- Carries the clothes hangers in a wardrobe.
- Datum: left wall's face; x right, mm. The right wall's face is at x 714.
- A plastic socket on each wall holds one end. Its plate is 2.5 thick, and its U-shaped cradle, 20.6 wide and open at the top, reaches 15 from the wall.
- The user drops the rail in from above without tools, and it must go in even if the walls are a little close.
- Load: 10 kg of clothes, possibly all near the middle. Sag at most 3 mm.
- Hangers slide along it daily, so the surface must resist scratching.
- Heated bedroom, 35 to 65% humidity. 15,000 a year.

A wooden rod that fits the cradle is the simple choice, but it bends too much. In 20 mm beech, 100 N at the middle gives about 6.7 mm of sag.

Steel tube of 20 mm with a 1 mm wall sags 100 × 707³ / (48 × 210,000 × 2,701) = 1.3 mm. The bending stress is about 65 N/mm², well inside the 235 N/mm² yield of S235.

The tube has 0.6 mm of play in the cradle. It is cut to 707 mm, which leaves 1 mm between each end and its socket plate, so it still drops in if the walls stand slightly close. About 11.5 mm of each end lies in its cradle.

It is stock welded tube, sawn to length and chrome plated against rust and the scrape of hangers. It needs no holes, because its own weight and the clothes hold it down.

The model, in FreeCAD:

```python
"""Hanging rail. x = 0 is the middle of its length, 357 from the left wall's face."""

import FreeCAD as App
import Part
from FreeCAD import Vector

WIDTH = 1103
T = 15
OVERHANG = 1.5
INNER = WIDTH - 2 * (OVERHANG + T)
WALL = INNER / 2
GAP = 2.5
DOOR_GAP = 3
DOOR_W = (INNER - 2 * GAP - 2 * DOOR_GAP) / 3
DIVIDER_X = DOOR_W / 2 + GAP
BAY_W = WALL + DIVIDER_X
RAIL_D, RAIL_WALL, RAIL_PLAY = 20, 1, 1
SOCKET_WALL = 2.5
RAIL_L = BAY_W - 2 * (SOCKET_WALL + RAIL_PLAY)

origin = Vector(0, 0, 0)
x_axis = Vector(1, 0, 0)

outer = Part.makeCylinder(RAIL_D / 2, RAIL_L / 2, origin, x_axis)
bore = Part.makeCylinder(RAIL_D / 2 - RAIL_WALL, RAIL_L / 2, origin, x_axis)
half = outer.cut(bore)
rail = half.fuse(half.mirror(origin, x_axis))

result = rail
Part.show(result)
```
